- The part of a drone's landing gear that lies along the ground.
- Datum: its middle. There it passes through a fitting with a bore of 18.1 mm, 52 mm long, and an M3 bolt crosses it 15° off level.
- Each end sits in a foam sleeve with a blind bore of 17.6 mm, 140 mm deep. The bores' bottoms are 650 mm apart.
- In a hard landing on uneven ground, with only the ends supported, each end is pushed up with 550 N, acting 255 mm from the middle.
- It should give under that load, to take up energy, and spring back straight.
- Mass matters. 240 a year.

The skid is a spring as much as a support, so I want a tube that bends a long way before it yields. That points to 7075-T6, with a yield of about 500 MPa.

The fitting and the sleeves set the outside at 18 mm and the length at 650 mm, so the wall is my choice. The bending lever is 255 - 26 = 229 mm. With a 1.5 mm wall the stress is 550 × 229 / 296 = 425 MPa, and each end gives about 12 mm. With 1 mm it would be 586 MPa, and the skid would stay bent.

It is sawn from tube and drilled once in a jig, 3.2 mm through the middle. The hole runs within 15° of level, so it lies near the neutral axis of the landing load and takes little from its strength.

CAD program (build123d, mm):

```python
"""Skid tube. Origin at one end, on its axis; z runs along it, so the brief's datum, its middle, is at z = 325."""

from build123d import *

CROSS_D = 3.2  # holes of the M3 cross bolts
ON_FLOOR = (Align.CENTER, Align.CENTER, Align.MIN)
SKID_D = 18
SKID_WALL = 1.5
SKID_L = 650


def drill(at, along, d, depth):
    with Locations(Plane(at, z_dir=along)):
        Cylinder(d / 2, depth, align=ON_FLOOR, mode=Mode.SUBTRACT)


d = SKID_D
length = SKID_L
cross = [SKID_L / 2]
axis = (1, 0, 0)
wall = SKID_WALL

with BuildPart() as piece:
    with BuildSketch():
        Circle(d / 2)
        Circle(d / 2 - wall, mode=Mode.SUBTRACT)
    extrude(amount=length)
    for z in cross:
        drill(Vector(0, 0, z) - Vector(axis) * d, axis, CROSS_D, 2 * d)

result = piece.part
```
